Welding hoses and motor cables pass through the hollow drive of a robot's forearm, and they must never touch its input shaft, which spins round them at up to 2,500 rpm. From the plane where forearm and drive meet, the forearm offers a recess 74.5 mm across and 4 mm deep, then a bore of 54.1 mm for another 10 mm, then its own 50 mm cable way, which must go on at full width. On the other side the drive's output face has a 68.6 mm hole, the spinning bore behind it is 56 mm, and a cover with a 56 mm hole ends 186 mm from the plane. The cables may press sideways with 50 N at the far end; 400 drives are built a year.

Between the 50 mm cable way and the 56 mm spinning bore there are 3 mm all round. I give 2 mm to a standing tube of 54 mm outside and keep 1 mm as the gap.

The tube is held at one end only. In its 10 mm seat, 0.1 mm of play would let the far end wander by 0.1/10×189 = 1.9 mm, more than the gap. So it has a collar, 74 mm across and 3.85 mm thick, which lies flat in the recess and squares the tube. The drive's output face laps the collar by 1.7 mm between their chamfers and shuts it in, and adhesive fills the seat. A collar just as thick as the recess is deep could, with the usual ±0.1 mm on each, stand 0.2 mm proud and hold the forearm off the drive. So it is thinned on the drive's side to 3.85±0.05 mm, which stays flush even in the shallowest recess, 3.9 mm. In the deepest, 4.1 mm, the thinnest collar has 0.3 mm of play: should the adhesive let go, the far end would wander by 0.3/73×189 = 0.8 mm, still less than the gap.

Under 50 N at its end the tube bends by 50×189³/(3×69,000×110,600) = 0.015 mm. It reaches 3 mm beyond the cover.

It is turned from heavy drawn 6061 tube, which leaves the collar in one piece with the wall, and anodised against rubbing.

The part in build123d (millimetres):

```python
"""Guard tube. z = 0 is the floor of its seat in the forearm, and z runs toward the drive; forearm and drive meet at z = 14."""

import math
from typing import NamedTuple
from build123d import *

FIT = 0.04  # off the diameter of a pilot
BOND = 0.03  # on the diameter of a seat, for retaining compound
PRESS, SLIDE = 0.01, 0.007  # on and off a bearing's journal; with h6 they give the fits k6 and g6
LEAD_IN = 0.5
LOOP_IN = 102
NECK_PILOT = 174
J4_FACE_X = -210
GUARD_TUBE, GUARD_SEAT, GUARD_COLLAR = (54, 50, 203), 14, (74, 4)  # its collar is caught between the forearm and the J4 reducer
COLLAR_SUNK = 0.15  # the collar is so much thinner than its recess is deep, 3.85 +-0.05, lest it hold the forearm off the reducer
PINION_Y = -46
GEAR_MODULE = 1
PINION_TEETH = 32
WHEEL_TEETH = 60
BEVEL_BACK, BEVEL_FOOT = 22, 60
J6_FACE, FLANGE_FACE, MOUNT_BACK = 137, 153, 174
LINER_BORE = 24
LINER_PILOT = 33
LINER_FLANGE = 46
MOUNT_R = 50


class Motor(NamedTuple):
    """An AC servo with brake and encoder. Lengths run back from the flange's face."""
    square: float
    pilot: float
    circle: float
    screw: int
    flange: float
    shaft: float
    shaft_length: float
    stator_end: float
    brake_end: float
    end: float
    encoder: float


class Cycloid(NamedTuple):
    """A two-stage cycloidal reducer. Lengths run from the seat of its flange toward the output, but the pilot's toward the motor."""
    flange_d: float
    flange: float
    pilot_d: float
    pilot: float
    body: float
    carrier_d: float
    out: float
    case_circle: float
    carrier_circle: float
    motor: Motor


class Wave(NamedTuple):
    """A strain wave unit with its crossed roller bearing. Lengths run back from the output face."""
    out_d: float
    out_circle: float
    front_d: float
    flange_d: float
    flange: tuple
    case_circle: float
    rear_d: float
    rear: float
    shaft_d: float
    bore: float
    end_d: float
    end: float


class Belt(NamedTuple):
    """An HTD 5M belt drive: teeth of the driven pulley, the motor's pulley and the belt."""
    driven: int
    driver: int
    teeth: int

    @property
    def radii(self):
        return [n * BELT_PITCH / math.tau for n in (self.driven, self.driver)]

    @property
    def centres(self):
        r1, r2 = self.radii
        free = (self.teeth * BELT_PITCH - math.pi * (r1 + r2)) / 4
        return free + math.sqrt(free ** 2 - (r1 - r2) ** 2 / 2)


MOTOR_130 = Motor(130, 110, 145, 8, 14, 22, 55, 105, 145, 199, 84)
J1_GEAR = Cycloid(159, 20, 136, 24, 36, 118, 42, 148, 92, MOTOR_130)
J4_GEAR = Wave(110, 84, 138, 160, (20, 32), 149, 130, 80, 68, 56, 78, 94)
J5_GEAR = Wave(72, 62, 79, 94, (14, 22), 87, 64, 32, 10, 0, 10, 55)
J6_GEAR = Wave(68, 50, 82, 102, (14, 21), 93, 82, 51, 34, 29, 44, 58)
BELT_PITCH = 5
BELT_LAND = 0.57
PULLEY_FLANGE = 1
PULLEY_FACE = 11
J4_BELT = Belt(56, 44, 102)
J4_BELT_X = -45.5
J6_BELT_Y = -108.5
J4_SHAFT = J4_BELT_X - PULLEY_FACE / 2 - PULLEY_FLANGE - J4_FACE_X - J4_GEAR.end  # from wave generator to pulley
J4_SHOULDER = 37  # where its bearing sits
MOTOR_CORD_DEPTH = 1.15
MOTOR_CORD_WIDTH = 2
SMALL_BEARING, PIVOT_BEARING, J4_BEARING = (10, 22, 6), (30, 42, 7), (75, 95, 10)  # 6900, 6806 and 6815, all sealed
SHIM = 0.5  # under the pivot sleeve; it sets the mitre gears' backlash
FLOOR = Location()


def polar(radius, degrees):
    return radius * math.cos(math.radians(degrees)), radius * math.sin(math.radians(degrees))


def rounds(corners, radius=0.0):
    """The circles (x, y, r) that round the corners (x, y[, r]) of an anticlockwise polygon; r is negative in a hollow corner."""
    circles = []
    for before, here, after in zip(corners[-1:] + corners[:-1], corners, corners[1:] + corners[:1]):
        p, r = Vector(here[:2]), here[2] if len(here) > 2 else radius
        a, b = (Vector(before[:2]) - p).normalized(), (Vector(after[:2]) - p).normalized()
        centre = p + (a + b) * (r / abs(a.cross(b).Z))
        circles.append((centre.X, centre.Y, math.copysign(r, -a.cross(b).Z)))
    return circles


def outline(circles, grow=0.0):
    """The sketch inside a band of lines and arcs that is drawn anticlockwise round circles (x, y, r)."""
    circles = [(Vector(x, y), r + grow) for x, y, r in circles]
    if len(circles) == 1:
        return Face(Wire.make_circle(circles[0][1], Plane(circles[0][0])))
    runs = []
    for (p, r), (q, s) in zip(circles, circles[1:] + circles[:1]):
        way = math.degrees(math.atan2((q - p).Y, (q - p).X) - math.acos((r - s) / (q - p).length))
        runs.append((p + Vector(polar(r, way)), q + Vector(polar(s, way)), way))
    edges = []
    for (p, r), last, run in zip(circles, runs[-1:] + runs[:-1], runs):
        if abs(r) > 1e-6:
            sweep = (run[2] - last[2]) % 360 - (360 if r < 0 else 0)
            edges.append(Edge.make_three_point_arc(last[1], p + Vector(polar(r, last[2] + sweep / 2)), run[0]))
        edges.append(Edge.make_line(run[0], run[1]))
    return Face(Wire(edges))


def spin(profile, at=FLOOR, mode=Mode.ADD, arc=360):
    """Revolves an anticlockwise profile of corners (r, z[, fillet]) about the frame's z."""
    revolve(at * Plane.XZ.location * outline(rounds(profile)), Axis(at.position, Plane(at).z_dir), arc, mode=mode)


INPUT_BEARINGS, PINION_BEARINGS = (BEVEL_BACK + 1, 40.5), (BEVEL_BACK + 1, 58)  # from the apex
PINION_FACE, WHEEL_FACE = (69, 81), 9
SPINDLE_D, SPINDLE_FLANGE, SPINDLE_LENGTH = 20, (56, 10), 100
TOOL_PILOT = 40
TOOL_SPIGOT = 80
TOOL_DEPTH = 6
FLANGE_RIM = (-1.5, FLANGE_FACE - J6_FACE - TOOL_DEPTH)
J1_FLANGE = (28, 40, 46)  # heights of the J1 motor flange's rim and top
BEVEL_SPIGOT = PINION_BEARINGS[1] + SMALL_BEARING[2]


class Turned(NamedTuple):
    """A stepped round piece: where it starts, then (diameter, up to z) for each step outside and inside."""
    start: float
    outside: list
    inside: list = []
    mouth: float = LEAD_IN  # chamfer where the bore starts
    bell: float = 0  # radius by which that chamfer runs into the bore
    bevel: float = LEAD_IN  # chamfer where the last step outside starts

    def contour(self, inner=False):
        """The corners (r, z) of one side, upward; ends and the edges of high steps are chamfered."""
        steps, sign = (self.inside, -1) if inner else (self.outside, 1)
        points, z = [], self.start
        for k, (d, end) in enumerate(steps):
            proud = [not 0 <= n < len(steps) or sign * (d - steps[n][0]) > 4 for n in (k - 1, k + 1)]
            lead = self.mouth if inner and not k else self.bevel if not inner and k == len(steps) - 1 else LEAD_IN
            points += [(d / 2 - sign * lead, z), (d / 2, z + lead)] if proud[0] else [(d / 2, z)]
            points += [(d / 2, end - LEAD_IN), (d / 2 - sign * LEAD_IN, end)] if proud[1] else [(d / 2, end)]
            z = end
        return points or [(0, self.start), (0, self.outside[-1][1])]

    @property
    def profile(self):
        mouth, throat, *bore = self.contour(inner=True)
        return self.contour() + [mouth, (*throat, self.bell), *bore][::-1]


def pulley_d(teeth):
    return teeth * BELT_PITCH / math.pi - 2 * BELT_LAND


JOURNAL, COLLAR, BEVEL_NOSE = SMALL_BEARING[0], 13, 10
INPUT_END = PINION_Y - J6_BELT_Y + PULLEY_FACE / 2 + PULLEY_FLANGE
LIP_SEAL = (28, TOOL_PILOT, 5)  # shuts the gear room between liner and tool flange
LINER_LENGTH = J6_FACE + LIP_SEAL[2] + 1 - BEVEL_FOOT
TURNED = {
    "J1 motor flange": Turned(0, [(164, J1_FLANGE[0]), (2 * LOOP_IN, J1_FLANGE[1]), (NECK_PILOT - 3 * FIT, J1_FLANGE[2])],
                              [(J1_GEAR.pilot_d, J1_GEAR.pilot + 0.5), (MOTOR_130.pilot, J1_FLANGE[2] - MOTOR_CORD_DEPTH),
                               (MOTOR_130.pilot + 2 * MOTOR_CORD_WIDTH, J1_FLANGE[2])]),
    "J4 pulley": Turned(-3, [(94, PULLEY_FLANGE), (pulley_d(J4_BELT.driven), PULLEY_FLANGE + PULLEY_FACE)], [(J4_BEARING[0] - 1, 0), (J4_GEAR.bore, PULLEY_FLANGE + PULLEY_FACE)]),
    "J4 input shaft": Turned(-3, [(84, 8), (80, J4_SHOULDER), (J4_BEARING[0] + 2 * PRESS, J4_SHOULDER + J4_BEARING[2] + 1), (J4_BEARING[0] - 1 - FIT, J4_SHAFT)],
                             [(J4_GEAR.end_d, 0), (J4_GEAR.bore, J4_SHAFT)]),
    "Pivot sleeve": Turned(-17, [(PIVOT_BEARING[0] - SLIDE, -9), (33, -8), (J5_GEAR.out_d - FIT, SHIM), (94, 6), (30, 16)], [(SMALL_BEARING[1] + BOND, 14.5), (18, 16)]),
    "J6 input shaft": Turned(BEVEL_NOSE, [(JOURNAL + PRESS, INPUT_BEARINGS[0] + SMALL_BEARING[2]), (COLLAR, INPUT_BEARINGS[1]), (JOURNAL + PRESS, INPUT_END)]),
    "J6 pinion shaft": Turned(BEVEL_NOSE, [(JOURNAL + PRESS, BEVEL_SPIGOT), (COLLAR, PINION_FACE[0]), (GEAR_MODULE * (PINION_TEETH + 2), PINION_FACE[1])]),
    "J6 wheel": Turned(-2, [(GEAR_MODULE * (WHEEL_TEETH + 2), WHEEL_FACE)], [(J6_GEAR.end_d, 0), (J6_GEAR.bore, WHEEL_FACE)]),
    "Bearing spacer": Turned(0, [(SMALL_BEARING[1] - 0.2, PINION_BEARINGS[1] - PINION_BEARINGS[0] - SMALL_BEARING[2])],
                             [(18, PINION_BEARINGS[1] - PINION_BEARINGS[0] - SMALL_BEARING[2])]),
    "Wrist liner": Turned(-3, [(LINER_FLANGE, 0), (LINER_PILOT - FIT, 7), (LIP_SEAL[0], LINER_LENGTH)], [(LINER_BORE, LINER_LENGTH)], mouth=4.5, bell=14),
    "Guard tube": Turned(0.5, [(GUARD_TUBE[0], GUARD_SEAT - GUARD_COLLAR[1]), (GUARD_COLLAR[0], GUARD_SEAT - COLLAR_SUNK), (GUARD_TUBE[0], GUARD_TUBE[2])], [(GUARD_TUBE[1], GUARD_TUBE[2])]),
    "Tool flange": Turned(FLANGE_RIM[0], [(2 * MOUNT_R, FLANGE_RIM[1]), (TOOL_SPIGOT, FLANGE_FACE - J6_FACE)], [(J6_GEAR.out_d, 0), (TOOL_PILOT, FLANGE_FACE - J6_FACE)]),
    "Torch adapter": Turned(0.5 - TOOL_DEPTH, [(TOOL_PILOT - FIT, 0), (82, 14), (2 * MOUNT_R, MOUNT_BACK - FLANGE_FACE)], [(30, MOUNT_BACK - FLANGE_FACE)], bevel=2),
    "Spool spindle": Turned(0, [SPINDLE_FLANGE, (SPINDLE_D - 0.2, SPINDLE_FLANGE[1] + SPINDLE_LENGTH)]),
}

with BuildPart() as tube:
    spin(TURNED["Guard tube"].profile)

result = tube.part
```
